This piece closes the front left corner of a warehouse robot's shell. 20 are needed a year, with no money for tooling.

Datum: robot's centre plane (x), front end of the deck (y, forward), lower edge of the shell (z).
- Deck: underside at z 97, top at 105. Countersunk holes for M5 screws from above at x -238, y -12 and -42.
- Side plate: inner face at x -272; M4 screws at y 11, z 20, 58 and 84.
- Middle cap: ends at x -120. A ledge on it reaches to x -130 between y 2 and 22, its top at z 93.9.
- The outer face continues the middle cap's arc, of radius 2,064, from y 40 on the centre plane to y 22 at the side plate.
- A tyre turns 15 mm below the shell. The front bumper's upper edge is nearer: 3 mm below the shell, out to x -158.
- Load: a hand pressing down with 100 N. Indoor use, in the light of the robot's own UV-C lamps (254 nm), which stand above and behind this corner.

A shallow curved shell with a long lug is awkward to fold, and 20 a year won't pay for a mould, so I print it in PA12 and paint it. UV-C makes bare nylon brittle, so the paint must be opaque, cover every outer face, and be renewed when it chalks. The walls are 3 mm. The underside stays open but for a 10 mm lip, which stiffens the lower edge.

One lug, 40 wide and 12 thick, reaches 52 mm under the deck and takes two M5 inserts. With 100 N on the outer wall, 38 mm from the nearer screw, it bends at 3,800 / (34 × 12² / 6) = 5 MPa across the screw hole. The far end has no screw: its top rim lies 0.5 mm above the middle cap's ledge and comes to rest there when pressed.

The end against the side plate is 10 mm thick, because the M4 inserts are 8 long. Gaps of 0.6 mm to the deck and the middle cap take up printing error.

The model, in build123d:

```python
"""Front left cap."""

import math
from build123d import *

X, Y, Z = Vector(1, 0, 0), Vector(0, 1, 0), Vector(0, 0, 1)
SIDES = (-1, 1)
CUT = Mode.SUBTRACT
DECK, DECK_T = 320, 8
UNDER = DECK - DECK_T
SKIRT = 215
SHELL_H = DECK - SKIRT
HALF = 272
SHEET = 2
ENDS = {"rear": (-1, 370, 432, 515), "front": (1, 445, 467, 485)}  # way, end of the deck, corner, tip
CAP_WALL, CAP_EDGE, CAP_LIP, CAP_END_WALL, CAP_SPLIT, CAP_GAP = 3, 4, 10, 10, 120, 0.6
CAP_TOP = SHELL_H - CAP_GAP
CAP_SCREW_BACK, CAP_SCREW_Z = 11, (20, 58, 84)
CORNER_PAD_AT, CORNER_PAD_R, CORNER_PAD_H = (218, -15), 45, 2  # the round step on each rear corner
LUG_X, LUG_W, LUG_T, LUG_L, LUG_SCREW_BACK = {"centre": 75, "corner": 238}, 40, 12, 52, (12, 42)
RIB_TAPER = (25, 40)  # where a lug thins to the rib that runs on to the outer wall
LEDGE_Y, LEDGE_W, LEDGE_PLAY = {"rear": (55, 85), "front": (2, 22)}, 10, 0.5  # the corner caps lean on the middle one
BEAM_RELIEF = (48, 85)  # depth and height of the room for the caster beam in the rear caps
BELLY_Z = 160
BELLY_HALF = 80
BELLY_TOP_HALF = 120
BELLY_REAR = -450
TAIL_SCREW_X = 50
TAIL_LEDGE = (16, 12, 12)
LIGHT_X, LIGHT_Z, LIGHT_L, LIGHT_H, LIGHT_R = 195, 282, 132, 32, 10
LIGHT_SLANT, LIGHT_TIP_R = 9, 4  # the outer end
LIGHT_SEAT = 12
LIGHT_BOARD = (132, 52)
LIGHT_SCREWS = [(u, v) for u in (-40, 40) for v in (-21, 21)]
CAMERA_X, CAMERA_Z, CAMERA, CAMERA_SET = 58, 262, (90, 25, 25), 4  # stereo cameras
CAMERA_BOSSES = [(0, -20), (0, 20)]
TOWER_W = 370


def frame(origin, z=Z, x=None):
    """A plane through origin that looks along z."""
    z = Vector(z)
    return Plane(Vector(origin), x_dir=x if x is not None else (Y if abs(z.X) > 0.9 else X), z_dir=z)


def at(origin, z=Z, x=None):
    return frame(origin, z, x).location


def block(x, y, z, mode=Mode.ADD):
    """A box between two limits on each axis."""
    with Locations(tuple(sum(span) / 2 for span in (x, y, z))):
        Box(*(abs(span[1] - span[0]) for span in (x, y, z)), mode=mode)


def rods(points, way, diameter, length, mode=Mode.ADD):
    """Round bosses that start at points and run along way."""
    with Locations(*(at(point, way) for point in points)):
        Cylinder(diameter / 2, length, align=(Align.CENTER, Align.CENTER, Align.MIN), mode=mode)


def holes(points, way, diameter, depth):
    rods(points, way, diameter, depth, CUT)


def on_z(points, z):
    return [(u, v, z) for u, v in points]


def slab(plane, length, width, radius, thickness, mode=Mode.ADD):
    """Extrudes a rectangle with round corners."""
    with BuildSketch(plane, mode=Mode.PRIVATE) as outline:
        RectangleRounded(length, width, radius)
    extrude(outline.sketch, thickness, dir=plane.z_dir, mode=mode)


def prism(plane, corners, thickness, mode=Mode.ADD):
    with BuildSketch(plane, mode=Mode.PRIVATE) as outline:
        Polygon(*corners, align=None)
    extrude(outline.sketch, thickness, dir=plane.z_dir, mode=mode)


def across(y):
    """The x-z plane at y; extrusions from it run toward -y."""
    return Plane.XZ.offset(-y)


def cap_plan(end):
    """Depth at the corner, depth at the tip and radius of an end of the shell."""
    _, seam, corner, tip = ENDS[end]
    return corner - seam, tip - seam, (HALF ** 2 + (tip - corner) ** 2) / (2 * (tip - corner))


def cap_face(end, x, z):
    """The plane that touches an end's curved face at x and at height z, in the cap's coordinates."""
    _, tip, radius = cap_plan(end)
    angle = math.asin(x / radius)
    return frame((x, tip - radius * (1 - math.cos(angle)), z - SKIRT), (math.sin(angle), math.cos(angle), 0), (-math.cos(angle), math.sin(angle), 0))


def cap_lugs(side):
    return [side * LUG_X["corner"]] if side else [s * LUG_X["centre"] for s in SIDES]


def cap_outline(end, x, inset, z, start=CAP_GAP):
    _, tip, radius = cap_plan(end)
    with BuildSketch(Plane.XY.offset(z), mode=Mode.PRIVATE) as plan:
        with Locations((0, tip - radius)):
            Circle(radius - inset)
        with Locations((sum(x) / 2, start)):
            Rectangle(abs(x[1] - x[0]), 2 * tip, align=(Align.CENTER, Align.MIN), mode=Mode.INTERSECT)
    return plan.sketch


def light_shape(plane, outer, inset, thickness, mode=Mode.ADD):
    """A tail light's outline, round at its inner end and slanted at the end that outer points to."""
    long, high = LIGHT_L / 2 - inset, LIGHT_H / 2 - inset
    with BuildSketch(plane, mode=Mode.PRIVATE) as outline:
        Polygon(*[(outer * u, v) for u, v in ((-long, -high), (long - LIGHT_SLANT, -high), (long, high), (-long, high))][::outer], align=None)
        fillet([v for v in outline.vertices() if v.X * outer < 0], LIGHT_R - inset)
        fillet([v for v in outline.vertices() if v.X * outer > 0], LIGHT_TIP_R - inset)
    extrude(outline.sketch, thickness, dir=plane.z_dir, mode=mode)


end = "front"
side = -1

corner, tip, radius = cap_plan(end)
span = (side * (CAP_SPLIT + CAP_GAP), side * HALF) if side else (-CAP_SPLIT, CAP_SPLIT)
room = (side * (CAP_SPLIT + CAP_GAP + CAP_WALL), side * (HALF - CAP_END_WALL)) if side else (CAP_WALL - CAP_SPLIT, CAP_SPLIT - CAP_WALL)
lug_top, lug_low, rim, roof = UNDER - SKIRT, UNDER - SKIRT - LUG_T, CAP_TOP - CAP_LIP, CAP_TOP - 1
with BuildPart() as cap:
    extrude(cap_outline(end, span, 0, 0), CAP_TOP, dir=Z)
    fillet(cap.edges().group_by(Axis.Z)[-1].filter_by(GeomType.CIRCLE), CAP_EDGE)
    extrude(cap_outline(end, room, CAP_WALL, CAP_WALL, -1), CAP_TOP - 2 * CAP_WALL, dir=Z, mode=CUT)
    extrude(cap_outline(end, (side * CAP_SPLIT, room[1]) if side else (-HALF, HALF), CAP_LIP, 0, -1), rim, dir=Z, mode=CUT)
    if end == "rear":
        block((CAP_END_WALL - HALF, HALF - CAP_END_WALL), (0, BEAM_RELIEF[0]), (0, BEAM_RELIEF[1]), CUT)
        block((-HALF, HALF), (0, 20), (0, 50), CUT)
    with BuildPart(mode=Mode.PRIVATE) as lugs:
        for x in cap_lugs(side):
            prism(Plane.YZ.offset(x - LUG_W / 2), [(-LUG_L, lug_top), (-LUG_L, lug_low), (RIB_TAPER[0], lug_low), (RIB_TAPER[1], rim), (tip + 5, rim), (tip + 5, roof),
                                                   (CAP_GAP, roof), (CAP_GAP, lug_top)], LUG_W)
            if not side:
                block((x, math.copysign(CAP_SPLIT, x)), LEDGE_Y[end], (lug_low, roof))
                block((x, math.copysign(CAP_SPLIT + LEDGE_W, x)), LEDGE_Y[end], (lug_low, rim - LEDGE_PLAY))
        extrude(cap_outline(end, (-HALF, HALF), CAP_WALL - 1, 0, -LUG_L), CAP_TOP, dir=Z, mode=Mode.INTERSECT)
    add(lugs.part)
    holes([(x, -back, lug_top) for x in cap_lugs(side) for back in LUG_SCREW_BACK], -Z, 6, LUG_T)
    if side:
        holes([(side * HALF, corner - CAP_SCREW_BACK, z) for z in CAP_SCREW_Z], X * -side, 5, CAP_END_WALL)
    if end == "rear" and side:
        light = cap_face(end, side * LIGHT_X, LIGHT_Z)
        with BuildPart(mode=Mode.PRIVATE) as seat:
            slab(light.offset(-LIGHT_SEAT), LIGHT_L + 8, LIGHT_BOARD[1] + 2, 3, LIGHT_SEAT)
            extrude(cap_outline(end, span, 1, 0), CAP_TOP, dir=Z, mode=Mode.INTERSECT)
        add(seat.part)
        light_shape(light.offset(-LIGHT_SEAT), -side, 0, LIGHT_SEAT + 1, CUT)
        holes([light.from_local_coords(p) for p in on_z(LIGHT_SCREWS, -LIGHT_SEAT)], light.z_dir, 2.3, 8.2)
        with BuildPart(mode=Mode.PRIVATE) as pad:
            rods([(side * CORNER_PAD_AT[0], CORNER_PAD_AT[1], CAP_TOP)], Z, 2 * CORNER_PAD_R, CORNER_PAD_H)
            fillet(pad.edges().group_by(Axis.Z)[-1], CORNER_PAD_H - 0.5)
            block((side * (TOWER_W / 2 + 2), side * HALF), (CAP_GAP, tip), (0, 2 * SHELL_H), Mode.INTERSECT)
        add(pad.part)
    if end == "rear" and not side:
        back, low = -BELLY_REAR - ENDS[end][1] + 0.5, BELLY_Z - SKIRT
        extrude(cap_outline(end, room, CAP_WALL / 2, 0, back), CAP_WALL, dir=Z)
        prism(across(back + CAP_WALL), [(-BELLY_HALF, low), (BELLY_HALF, low), (BELLY_TOP_HALF, 0), (-BELLY_TOP_HALF, 0)], CAP_WALL)
        wide, deep, high = TAIL_LEDGE
        for x in (-TAIL_SCREW_X, TAIL_SCREW_X):  # ledges for the tail tray
            block((x - wide / 2, x + wide / 2), (back - deep - 0.5, back + 1), (low + SHEET, low + SHEET + high))
            holes([(x, back - deep / 2 - 0.5, low + SHEET)], Z, 5, high)
    if end == "front" and not side:
        for eye in (cap_face(end, s * CAMERA_X, CAMERA_Z) for s in SIDES):
            seat_z = -CAMERA_SET - CAMERA[2]
            slab(eye.offset(-CAMERA_SET), CAMERA[0] - 6, CAMERA[1] - 6, 8, CAMERA_SET + 1, CUT)
            rods([eye.from_local_coords(p) for p in on_z(CAMERA_BOSSES, seat_z)], eye.z_dir, 10, -seat_z - 1)
            holes([eye.from_local_coords(p) for p in on_z(CAMERA_BOSSES, seat_z)], eye.z_dir, 2.3, 13)

result = cap.part
```
